Users of a tube dispenser choose between small and large tubes with a knob on top of its arm. Datum: the knob's axis and the arm's top face; depths downward.
- The arm offers a bore of 8.2 mm that ends at 6 mm depth, open below.
- Two grooves of 1.84 mm diameter run down the bore's wall, opposite each other, centred 3.55 mm from the axis.
- A half-turn recess round the bore, radius 6.4 mm and 1.2 mm deep, is there to limit the turn to 180°. It reaches 1.5 mm past the axis, to a straight edge that is square to the line through the grooves.
- Below, a lever has a slot 3.1 mm wide at 11 to 14 mm depth. The knob must move it 2.2 mm to either side of the axis, along the recess's straight edge, against 0.6 N.
- A neighbouring part stands 8.8 mm from the axis, above the arm.
- Each setting must hold by itself, and its position must be visible.
- Fitted from above by hand, without tools. 2,000 a year.

Turning, clicking and snapping in can all be one moulded piece if the plastic springs well and slides dry, which acetal does.

The stem is 8 mm across and split in three. The middle web carries the crank pin, 3 mm across and 2.2 mm off the axis, down to 13.6 mm depth in the lever's slot. On each side a leg 1.2 mm thick has a barb that snaps under the bore's end.

Each leg also has a small rib that drops into a groove in either setting. To leave it, the leg bends 0.35 mm about 5.7 mm from its root, a strain of 3 × 1.2 × 0.35 / (2 × 5.7²) = 2 %. I expect a hold of about 30 N mm, to be tested; the lever's 0.6 N at 2.2 mm needs under 2.

Between the settings that bend also draws in the barb, 6.2 mm from the root, by 0.35 × (1 + 1.5 × 0.5 / 5.7) = 0.4 mm. A barb that stood out 0.5 mm from the stem would overlap the bore's end by no more than that, and the knob could be pulled out while it is turned. So the barbs stand out 0.8 mm, which leaves 0.3 mm of hold during the turn. Snapping in bends the legs by 0.8 mm, a strain of 3 × 1.2 × 0.8 / (2 × 6.2²) = 3.7 %, which acetal stands once.

A dog 3 mm wide runs in the half-turn recess and stops the knob at both ends. The disc is 16 mm across, 0.8 mm clear of the neighbour. A 4 mm blade across it is the grip. It looks the same after half a turn, so the visible position is missed; the blade still needs a mark at one end.

The part in FreeCAD (millimetres):

```python
"""Size knob. The ribs on its legs click into the arm's grooves in both settings, and should hold about 30 N mm.
z runs upward on the knob's axis; the arm's top face, from which the depths count, is at z = 40."""

import math
import FreeCAD as App
import Part
from FreeCAD import Vector

DRAFT = 0.6  # degrees, on ribs, bosses and bores
ARM_H = 40
KNOB_D = 16
KNOB_TOP = 52
KNOB_STEM = 8
KNOB_SEAT_Z = 34
BLADE_ANGLE = -32
CRANK = 2.2
CRANK_D = 3
DOG_R = 6.1
DOG_H = 1
DETENT_D, DETENT_R, DETENT_H = 1.8, 3.55, 1.4  # a rib on each of the knob's legs, which bends 0.35 to let it out of its groove
LINK_Z = 26

UP = Vector(0, 0, 1)


def tan(degrees):
    return math.tan(math.radians(degrees))


def turned(profile, x=0):
    """Revolves (radius, z) corners about the upright axis through x."""
    points = [Vector(x + radius, 0, z) for radius, z in profile]
    return Part.Face(Part.makePolygon(points + points[:1])).revolve(Vector(x, 0, 0), UP, 360)


def peg(place, d, z0, z1, draft=DRAFT):
    """A round boss that is d across at z0 and narrows downward to z1."""
    h = z0 - z1
    return Part.makeCone(d / 2, d / 2 - h * tan(draft), h, place + Vector(0, 0, z0), -UP)


def oblong(xs, ys, z, r=0.0):
    (x0, x1), (y0, y1) = xs, ys
    if not r:
        return Part.makePolygon([Vector(x, y, z) for x, y in ((x0, y0), (x1, y0), (x1, y1), (x0, y1), (x0, y0))])
    centres = [(x1 - r, y1 - r), (x0 + r, y1 - r), (x0 + r, y0 + r), (x1 - r, y0 + r)]
    sides = [
        (Vector(x1 - r, y1, z), Vector(x0 + r, y1, z)),
        (Vector(x0, y1 - r, z), Vector(x0, y0 + r, z)),
        (Vector(x0 + r, y0, z), Vector(x1 - r, y0, z)),
        (Vector(x1, y0 + r, z), Vector(x1, y1 - r, z)),
    ]
    edges = []
    for i, (x, y) in enumerate(centres):
        edges.append(Part.makeCircle(r, Vector(x, y, z), UP, 90 * i, 90 * (i + 1)))
        edges.append(Part.makeLine(*sides[i]))
    return Part.Wire(edges)


def block(xs, ys, z0, z1, draft, r=0.0):
    """A rib or pad that has these sides at z0 and narrows toward z1."""
    inset = abs(z1 - z0) * tan(draft)
    end = oblong((xs[0] + inset, xs[1] - inset), (ys[0] + inset, ys[1] - inset), z1, r - inset if r else 0.0)
    return Part.makeLoft([oblong(xs, ys, z0, r), end], True, True)


def about(size, middle=0.0):
    return middle - size / 2, middle + size / 2


def web_outline(z, inset=0.0):
    """A slice of the round stem, with all its sides moved in by the inset."""
    radius = KNOB_STEM / 2 - inset
    x = (CRANK_D + 0.2) / 2 - inset
    y = math.sqrt(radius**2 - x**2)
    a, b, c, d = Vector(x, y, z), Vector(-x, y, z), Vector(-x, -y, z), Vector(x, -y, z)
    return Part.Wire([
        Part.Arc(a, Vector(0, radius, z), b).toShape(),
        Part.makeLine(b, c),
        Part.Arc(c, Vector(0, -radius, z), d).toShape(),
        Part.makeLine(d, a),
    ])


r, foot = KNOB_STEM / 2, KNOB_SEAT_Z - 2
stem_h = ARM_H - foot

# Stem: a web that carries the crank pin and the stop dog, between two snap legs, whose barbs still hold by 0.3 while the ribs bend them in
legs = turned([(0, foot), (r - 0.3, foot), (r + 0.8, KNOB_SEAT_Z - 0.6), (r + 0.8, KNOB_SEAT_Z - 0.2), (r, KNOB_SEAT_Z - 0.2), (r, ARM_H), (0, ARM_H)])
legs = legs.common(Part.makeBox(KNOB_D, 4, stem_h, Vector(-KNOB_D / 2, -2, foot)))
legs = legs.cut(Part.makeBox(5.6, 5, stem_h, Vector(-2.8, -2.5, foot)))
web = Part.makeLoft([web_outline(ARM_H), web_outline(foot, stem_h * tan(DRAFT))], True, True)
ribs = [
    turned([(0, KNOB_SEAT_Z - 0.4), (DETENT_D / 2, KNOB_SEAT_Z - 0.4), (DETENT_D / 2, KNOB_SEAT_Z + DETENT_H - 0.4), (0.4, KNOB_SEAT_Z + DETENT_H), (0, KNOB_SEAT_Z + DETENT_H)], x)
    for x in (-DETENT_R, DETENT_R)
]
dog = block(about(CRANK_D), (-DOG_R + 0.1, 0), ARM_H, ARM_H - DOG_H, DRAFT)
crank_pin = peg(Vector(0, CRANK, 0), CRANK_D, foot, LINK_Z + 0.4)

flange = turned([(0, ARM_H), (KNOB_D / 2, ARM_H), (KNOB_D / 2, ARM_H + 1.5), (2, ARM_H + 2.6), (0, ARM_H + 2.6)])
blade = block(about(4), about(KNOB_D - 0.8), ARM_H + 1, KNOB_TOP, 2, r=1.6)
blade = blade.makeFillet(0.8, [e for e in blade.Edges if e.CenterOfMass.z > KNOB_TOP - 0.01])
blade.rotate(Vector(0, 0, 0), UP, BLADE_ANGLE)

result = flange.multiFuse([legs, web] + ribs + [dog, crank_pin, blade]).removeSplitter()
Part.show(result)
```
